- Joins the magnet ring of a frameless motor to its hollow steel shaft, in a robot joint.
- Shaft: seat 44.07 across, bore 31. A collar 56.5 across ends where the seat begins; that is the datum. A bearing starts 39.5 behind it.
- Magnet ring: steel-backed, bore 72, 29 long, front end 4.5 behind the datum.
- Front windings, 89.6 inside, surround the first few millimetres.
- Peak torque 6.1 N m, 2,100 rpm, frequent reversals, so low inertia is wanted.
- May reach 100 °C; must not slip.
- 2,000 a year.

The magnet ring brings its own steel back, so the hub needn't carry flux and can be light. I turn it from 6061 bar: about 0.24 kg, a third of the same piece in steel.

It is a plain sleeve, 33.5 long, pressed against the shaft's collar. The bore is 44, so the fit is 0.07 tight. Aluminium grows more than steel: 80 K × 11 × 10⁻⁶ × 44 takes away 0.04, and 0.03 remains at 100 °C. Over this length that still holds far more than 6.1 N m, so I need no key.

The ring's seat is turned to 71.92. The press fit bears on the bore with about 32 MPa and widens the seat by 0.04, to 71.96, which leaves a thin gap of 0.04 for adhesive. A seat turned to 71.96 would grow to 72.00 and leave no gap. A shoulder 76 across and 4.5 long sets the ring's place and stays well inside the windings. The sleeve ends flush with the ring, 6 mm short of the bearing.

The model, in FreeCAD:

```python
"""Large rotor hub. It lies in the joint's frame: z runs backward along the shaft, and the datum, the end of the shaft's collar, is at z = -35."""

import FreeCAD as App
import Part
from FreeCAD import Vector

# housing
front = 82  # origin to the reducer's output face
# strain wave reducer, hat type with its own crossed roller bearing
gear_len = 42
# frameless motor
stack = 25
winding = 6.5  # end windings beyond the stack
hub = 72  # rotor's bore
hub_spread = 0.04  # so much the press on the shaft widens the magnet ring's seat
# rotor shaft, bearings and seals (bore, outside, width)
rear_bearing = (40, 50, 6)
# front plate and motor carrier
plate = 4
PLAY = 0.04

# places along the axis
z_out = -front
z_gear = z_out + gear_len
z_plate = z_gear + plate
z_stack = z_plate + 1 + winding
z_magnets = z_stack - 2


def half_section(*corners):
    """Half the section of a round piece from (diameter, z) corners; a third size is that corner's chamfer."""
    points = [Vector(c[0] / 2, 0, c[1]) for c in corners]
    outline = []
    for i, c in enumerate(corners):
        p = points[i]
        if len(c) == 3:
            for neighbour in (points[i - 1], points[(i + 1) % len(points)]):
                outline.append(p + (neighbour - p).normalize() * c[2])
        else:
            outline.append(p)
    return Part.Face(Part.makePolygon(outline + outline[:1]))


def shoulder(bearing):
    """Diameter of a shoulder that bears on one ring only."""
    return (bearing[0] + bearing[1]) / 2


def rotor_hub_section():
    """Pressed on the shaft against its collar; the magnet ring is bonded on it. Drawn free, before the press widens its seat."""
    hub_bore = shoulder(rear_bearing) - 1
    start, seat, end = z_plate + 1, hub - PLAY - hub_spread, z_magnets + stack + 4
    return half_section((hub_bore, start, 0.5), (hub + 4, start, 0.3), (hub + 4, z_magnets, 0.3), (seat, z_magnets), (seat, end, 0.5), (hub_bore, end, 0.3))


section = rotor_hub_section()

result = section.revolve(Vector(0, 0, 0), Vector(0, 0, 1), 360)
Part.show(result)
```
